Right half of a walking toy's gearbox; it also carries the right leg and arm. Datum: hip axis at the halves' joint; x outward, (y, z) rearward and up.

- Gears inside reach x 7.4; a lever on the arm's post starts at 9.6.
- Gears outside, on the journals below, start at x 13.1 and reach 13, 10, 10 and 13 from their axes; their hubs, within 10.1 of the axis, at 9.4.
- Steel pins, 2 x 20 ±0.5, held by the left half, end up to x 10.5, 10.5 and 11.8 at (32.1, -32.4), (24.2, -38.6), (20.0, -27.8).
- Journals: 8 at (11, -19.1); 6.4 at (16, 1.5), (4.9, 15.8), (-14.6, 24).
- Motor 20 across, 15 over flats, 25 long, from (38.7, -21), rising 60° rearward.
- Upright shafts: neck 10, y -50, z 14-39; tail 5, y 63, z -28 to -4.
- Thigh bore 11.2-10.9 at (0, 0), x 35-47.7; link eye 6.7 at (-10.4, 6), x 41.4-45.2; arm bore 6.7-6.15 at (-41.6, 24), x 12.8-37.7.
- Trunk's two shells close round the hip and link posts at x 32-34, in half-round seats of 11.2 and 8.5.
- Left half's screw spigots, 4.8: (-33, 31), (-3.8, -10.5), (55, -23.4).

Load: 67 N sideways, 80 below the hip. 100,000 yearly.

The posts and the bores for gears and pins run along x, so one ABS moulding from a plain two-part mould can hold them in true relation to each other. The wall is 1.6 mm, from x 7.6 to 9.2.

The hip post matters most. The side load gives 67 x 80 = 5.4 N m. The post is 11.6 mm across at its root, tapers by 0.6 degrees without a step as far as the thigh's bore reaches, and is cored to keep its wall near 3 mm. Where the thigh begins, at x 35, that leaves 125 mm3 and 43 MPa, about what ABS bears, so it needs a test. Further in, the trunk's seats hold the post, but nothing else holds the case up, so the couple closes only at the left leg's seats, 66 mm away: 5360 / 66 = 81 N. At the case wall, 25 mm in, 5.4 - 81 x 0.025 = 3.4 N m is left. Even if 30 mm of the 1.6 mm wall shares it above and below the post, each side has 12.8 mm3 for 1.7 N m, which gives 130 MPa. The part as drawn fails there. A 6 mm steel rod, 80 long, must run through both hip posts; the hip axis is clear inside the case. The posts' cores then need 6.1 mm at the end and no more than 0.2 degrees of draft. The rod takes the 3.4 N m at 160 MPa, and the post stays near 43. The test must be made with the rod in and the trunk closed round the posts.

The gear pins end in blind seats of 2.1 mm, with 20.7 mm between the floors of both halves for pins of up to 20.5. The two spigot seats far from the pins are slots, 0.25 mm longer each way. They take up differences in shrinkage, while the near one locates.

Three ribs cradle the motor. The neck and tail shafts lie in half-round notches at the joint, so they are trapped when the case closes.

CAD program (CadQuery, mm):

```python
"""Right gearbox half. It is drawn with x outward and mirrored at the end, so the finished part lies at negative x."""

import math
import cadquery as cq


def tan(degrees):
    return math.tan(math.radians(degrees))


def polar(at, radius, degrees):
    return at[0] + radius * math.cos(math.radians(degrees)), at[1] + radius * math.sin(math.radians(degrees))


def bearing(a, b):
    return math.degrees(math.atan2(b[1] - a[1], b[0] - a[0]))


def meet(a, ra, b, rb):
    """The point ra from a and rb from b, to the left of the line from a to b."""
    d = math.dist(a, b)
    return polar(a, ra, bearing(a, b) + math.degrees(math.acos((ra * ra + d * d - rb * rb) / (2 * ra * d))))


def spine(u, w, *radius):
    """A point along (u) and above (w) the leaning trunk's seam, as (y, z) from the hip."""
    return (*polar(polar((0, 0), u, -LEAN), w, 90 - LEAN), *radius)


def oblong(a0, a1, b0, b1, radius=0):
    return [(a0, b0, radius), (a1, b0, radius), (a1, b1, radius), (a0, b1, radius)]


def turned(corners, angle, at=(0, 0)):
    return [(*polar(polar(at, p[0], angle), p[1], angle + 90), *p[2:]) for p in corners]


def groove(a, b, width):
    """The outline of a round-ended slot or bar from a to b."""
    return turned(oblong(-width / 2, math.dist(a, b) + width / 2, -width / 2, width / 2, 0.47 * width), bearing(a, b), a)


WALL, DRAFT, RIB_DRAFT = 1.6, 1.0, 0.6
PLAY = 0.25
CLOSE = 0.12
LEAN = 30
PILOT_D = 2.1
CLEAR_D = 2.9
SCREW_SEAT = 2.1
SPIGOT_D = 4.8
WELL_D = 7.8
WELL_BORE = 5.3
PIN_D = 2
PIN_BORE = 2.1
SHOULDER_U, LINK_U = -48, -12
SHOULDER, LINK_PEG = spine(SHOULDER_U, 0), spine(LINK_U, 0)
NECK_Y, TAIL_PIVOT = -50, (63, -18)
CRANK_REACH = 22
CRANK_WAY = -60
CRANK = polar((0, 0), CRANK_REACH, CRANK_WAY)
CASE_IN, CASE_OUT = 7.6, 9.2
FINE = 0.5
COARSE = 1
FINE_PLAY, BACKLASH = 0.06, 0.12  # between the centres of the fine and the coarse gears
STEP_Z = 10
SECOND_Z = 30
THIRD_Z = 36
OUTPUT_Z = 40
DRIVE_Z, IDLER_Z = 24, 18
MOTOR_U = 44
MOTOR_W = 1.2
MOTOR_SIZE = (20, 15, 25)
CROWN = spine(MOTOR_U, -12)
THIRD = polar(CRANK, FINE * (STEP_Z + OUTPUT_Z) / 2 + FINE_PLAY, -44)
SECOND = meet(CROWN, FINE * (STEP_Z + SECOND_Z) / 2 + FINE_PLAY, THIRD, FINE * (STEP_Z + THIRD_Z) / 2 + FINE_PLAY)
GEAR_PINS = (CROWN, SECOND, THIRD)
GEAR_PIN = 20
PIN_FLOORS, PIN_ROOM, PIN_CAP = (10, 10, 8.7), GEAR_PIN + 0.7, 0.8  # the left seats' floors; ISO 2338 pins may be 0.5 long or short
CAM_REACH = 27
CAM = (SHOULDER[0] + CAM_REACH, SHOULDER[1])
REAR_IDLER = polar(CRANK, COARSE * (DRIVE_Z + IDLER_Z) / 2 + BACKLASH, 76.4)
FRONT_IDLER = meet(CAM, COARSE * (DRIVE_Z + IDLER_Z) / 2 + BACKLASH, REAR_IDLER, COARSE * IDLER_Z + BACKLASH)
CASE_TOP, CASE_FOOT, CASE_FRONT = 39, 13.8, -57.8  # the walls that carry the neck post
CASE = [(CASE_FRONT, CASE_TOP, 1.6), (-42, CASE_TOP, 4), spine(-24, 26, 20), spine(30, 27.9, 5), spine(55.9, 27.9, 2), (67.6, -4.4, 2), (67.6, -27.6, 2),
        (48.7, -27.6, 1), spine(53.6, -16, 6), spine(49, -31.6, 8), spine(34, -31.6, 4), spine(30.6, -25.6, 1), spine(10, -24.5, 8), spine(-4, -16, 6),
        spine(-9, -10.6, 3), spine(-36, -10.6, 2), (-39, CASE_FOOT, 1), (CASE_FRONT, CASE_FOOT, 2)]
CASE_SCREWS = [(-33, 31), spine(2, -11), (55, -23.4)]
SPIGOT_SLOT = 0.25  # each way
JOURNAL_D = 6.4
CRANK_JOURNAL_D = 8
HIP_POST, HIP_NOSE, LINK_POST, LINK_NOSE, SHOULDER_POST = (11.6, 47.6), (7.4, 49.6), (8.9, 34.4), (6.6, 45.4), (6.5, 39.5)  # diameters and the x of their ends
NECK_D = 10
YOKE_D = 5
YOKE_Z = (0, 3)
YOKE_ENDS = (-6.8, 10.8)
YOKE_NECK = 5
BLADE_HALF = 1.4
LINK_X = (41.4, 45.2)
SIDE, PLAN = "YZ", "XY"


def inset(corners, by):
    """The outline moved inward, with its corner radii."""
    ring = [cq.Vector(*p[:2]) for p in corners]
    hand = math.copysign(1, sum(a.cross(b).z for a, b in zip(ring, ring[1:] + ring[:1])))
    moved = []
    for k, p in enumerate(corners):
        a, b = (ring[k] - ring[k - 1]).normalized(), (ring[(k + 1) % len(ring)] - ring[k]).normalized()
        q = ring[k] + cq.Vector(-a.y - b.y, a.x + b.x) * (hand * by / (1 + a.dot(b)))
        radius = max(p[2] - by * math.copysign(1, hand * a.cross(b).z), 0.2) if p[2:] and p[2] else 0
        moved.append((q.x, q.y, radius))
    return moved


def outline(view, height, corners):
    """A closed wire of lines and corner arcs."""
    ring, spans = [cq.Vector(*p[:2]) for p in corners], []
    for k, p in enumerate(corners):
        here, a, b = ring[k], ring[k - 1] - ring[k], ring[(k + 1) % len(ring)] - ring[k]
        if p[2:] and p[2]:
            half = a.getAngle(b) / 2
            leg = min(p[2] / math.tan(half), 0.47 * a.Length, 0.47 * b.Length)
            a, b = a.normalized(), b.normalized()
            crown = here + (a + b).normalized() * (leg * (1 - math.sin(half)) / math.cos(half))
            spans.append((here + a * leg, crown, here + b * leg))
        else:
            spans.append((here,))
    wire = cq.Workplane(view).workplane(offset=height).moveTo(spans[0][0].x, spans[0][0].y)
    for k, span in enumerate(spans):
        if k:
            wire = wire.lineTo(span[0].x, span[0].y)
        if len(span) == 3:
            wire = wire.threePointArc(*span[1:])
    return wire.close().val()


def pad(view, corners, start, end, draft=DRAFT):
    """An extrusion that narrows from start to end."""
    levels = (start, inset(corners, 0)), (end, inset(corners, abs(end - start) * tan(draft)))
    return cq.Solid.makeLoft([outline(view, *level) for level in levels], True)


def peg(view, at, d, start, end, draft=RIB_DRAFT):
    """A pin or hole, d across at start, that narrows toward end."""
    plane, length = cq.Plane.named(view), abs(end - start)
    a, b = plane.toWorldCoords((*at[:2], start)), plane.toWorldCoords((*at[:2], end))
    if not draft:
        return cq.Solid.makeCylinder(d / 2, length, a, b - a)
    return cq.Solid.makeCone(d / 2, d / 2 - length * tan(draft), length, a, b - a)


def spun(at, profile):
    """A revolve of (radius, x) corners about an axis along x."""
    section = cq.Workplane("XY", origin=(0, *at[:2])).polyline([(x, r) for r, x in profile]).close()
    return section.revolve(360, (0, 0, 0), (1, 0, 0)).val()


def rib(view, corners, start, end):
    """A rib, given by its outline at its free end."""
    return pad(view, inset(corners, -abs(end - start) * tan(RIB_DRAFT)), start, end, RIB_DRAFT)


def boss(view, at, d, start, end):
    """A boss or cored hole, d across at its end."""
    return peg(view, at, d + 2 * abs(end - start) * tan(RIB_DRAFT), start, end)


def mouth(view, at, d, face, way):
    """The lead-in of a hole that runs the given way from a face."""
    return peg(view, at, d + 0.8, face - 0.1 * way, face + 0.5 * way, 45)


def group(solids):
    """Several solids on one stack, to be joined or cut together."""
    return cq.Workplane().newObject(solids)


def well(at, wall_x):
    """A right half's screw well, drawn on the left: the tube, the spigot's seat, the clearance hole and the counterbore."""
    return boss(SIDE, at, WELL_D, wall_x, 0), [peg(SIDE, at, SPIGOT_D + 0.15, -1, 0.9, 0), peg(SIDE, at, CLEAR_D, 0, wall_x, 0),
                                               boss(SIDE, at, WELL_BORE, 45, SCREW_SEAT)]


def case_body(by=0.0):
    return pad(SIDE, inset(CASE, by), 0, CASE_OUT - by)


def post_cores():
    """The cores that hollow the hip, link and shoulder posts from inside."""
    return [boss(SIDE, at, d, CASE_IN - 1, end) for at, d, end in (((0, 0), 5.2, 44.2), (LINK_PEG, 3.4, 41), (SHOULDER, 3, 30.5))]


def post_pilots():
    return [peg(SIDE, (0, 0), PILOT_D, HIP_NOSE[1], 43), peg(SIDE, SHOULDER, PILOT_D, SHOULDER_POST[1], 29)]


MOTOR_PLACE = cq.Location((0, 0, 0), (1, 0, 0), -LEAN) * cq.Location((0, MOTOR_U, MOTOR_W))


def case_notches():
    """What passes the joint of the two halves: the motor's end, the neck post and the tail yoke."""
    length, (tail_y, tail_z) = MOTOR_SIZE[2], TAIL_PIVOT
    motor_end = [peg(PLAN, (0, 0), 10.2, length - 1, length + 4, 0), pad(PLAN, oblong(-6, 6, -9.6, -3), length - 1, length + 4, 0)]
    return [*(room.moved(MOTOR_PLACE) for room in motor_end), peg(PLAN, (0, NECK_Y), NECK_D + PLAY, CASE_FOOT - 1, CASE_TOP + 1, 0),
            peg(PLAN, (0, tail_y), YOKE_D + PLAY, tail_z + YOKE_ENDS[0] - 4, tail_z + YOKE_ENDS[1] + 5, 0),
            *(pad(SIDE, oblong(64, 70, tail_z + low - gap, tail_z + high + gap), -1, reach, RIB_DRAFT)
              for (low, high), gap, reach in ((YOKE_Z, 0.4, YOKE_NECK + 1.8), (YOKE_ENDS, 0.2, BLADE_HALF + 1.8)))]


def case_half():
    across, _, length = MOTOR_SIZE
    case = cq.Workplane(obj=case_body()).cut(case_body(WALL))

    # cradle of a 130-size motor, and the bearings of neck post and tail yoke
    ribs = [rib(SIDE, [spine(u, w) for u, w, _ in oblong(MOTOR_U - 11.8, MOTOR_U + 11.5, w - 1.3, w - 0.1)], CASE_IN + 0.5, 0)
            for w in (MOTOR_W, MOTOR_W + 5, MOTOR_W + 20)]
    for end, way in zip(YOKE_ENDS, (-1, 1)):
        face = TAIL_PIVOT[1] + end + 0.2 * way
        ribs.append(rib(SIDE, oblong(58.6, 66.6, face, face + 1.8 * way), CASE_IN + 0.5, 0))
    can = peg(PLAN, (0, 0), across + 0.2, -0.05, length + 0.1, 0).intersect(pad(PLAN, oblong(-CASE_IN, CASE_IN, -20, 20), -5, 40, 0))
    motor = [room.moved(MOTOR_PLACE) for room in (can, peg(PLAN, (0, 0), 6.06, -3, 1, 0))]
    case = case.union(group(ribs)).cut(group(motor)).cut(group(case_notches()))

    # posts of the leg, its link and the arm
    posts = [peg(SIDE, (0, 0), HIP_POST[0], CASE_OUT, HIP_POST[1]), peg(SIDE, (0, 0), HIP_NOSE[0], HIP_POST[1], HIP_NOSE[1]),
             peg(SIDE, SHOULDER, SHOULDER_POST[0], CASE_OUT, SHOULDER_POST[1])]
    (root, shell), (nose, tip), eye = LINK_POST, LINK_NOSE, LINK_X[0] - 0.2
    link_post = spun(LINK_PEG, [(0, CASE_OUT), (root / 2, CASE_OUT), (root / 2 - (shell - CASE_OUT) * tan(RIB_DRAFT), shell), (nose / 2, eye),
                                (nose / 2 - 0.04, tip - 0.3), (nose / 2 - 0.34, tip), (0, tip)])
    case = case.union(group(posts)).union(group([link_post])).cut(group(post_cores() + post_pilots()))

    journals = [peg(SIDE, at, JOURNAL_D + PLAY, CASE_IN - 1, CASE_OUT + 1, 0) for at in (REAR_IDLER, FRONT_IDLER, CAM)]
    crank = [peg(SIDE, CRANK, CRANK_JOURNAL_D + CLOSE, CASE_IN - 1, CASE_OUT + 1, 0), mouth(SIDE, CRANK, CRANK_JOURNAL_D, CASE_OUT, -1)]
    timing = peg(SIDE, polar(CAM, 5.4, -90), PIN_D, CASE_IN - 1, CASE_OUT + 1, 0)  # for a jig's pin that times the cam gears to the cranks
    return case.cut(group(journals)).cut(group(crank)).cut(timing)


def pin_boss(at, floor):
    return boss(SIDE, at, 4, CASE_OUT - 0.5, floor + PIN_CAP)


def pin_seat(at, d, floor):
    """A blind hole, with a lead-in, that shuts a gear pin in."""
    r = d / 2
    return spun(at, [(0, CASE_IN - 0.1), (r + 0.35, CASE_IN - 0.1), (r, CASE_IN + 0.25), (r, floor), (0, floor)])


case = (
    case_half()
    .union(group([pin_boss(at, PIN_ROOM - floor) for at, floor in zip(GEAR_PINS, PIN_FLOORS)]))
    .cut(group([pin_seat(at, PIN_BORE, PIN_ROOM - floor) for at, floor in zip(GEAR_PINS, PIN_FLOORS)]))
)
for at in CASE_SCREWS:
    solid, holes = well(at, CASE_OUT - 0.4)
    case = case.union(solid).cut(group(holes))
for at in CASE_SCREWS[:2]:  # the spigots far from the gear pins lie in slots, which take up the halves' shrinkage
    ends = [polar(at, way * SPIGOT_SLOT, bearing(CROWN, at)) for way in (-1, 1)]
    case = case.cut(pad(SIDE, groove(*ends, SPIGOT_D + 0.15), -1, 0.9, 0))

result = case.mirror("YZ")
```
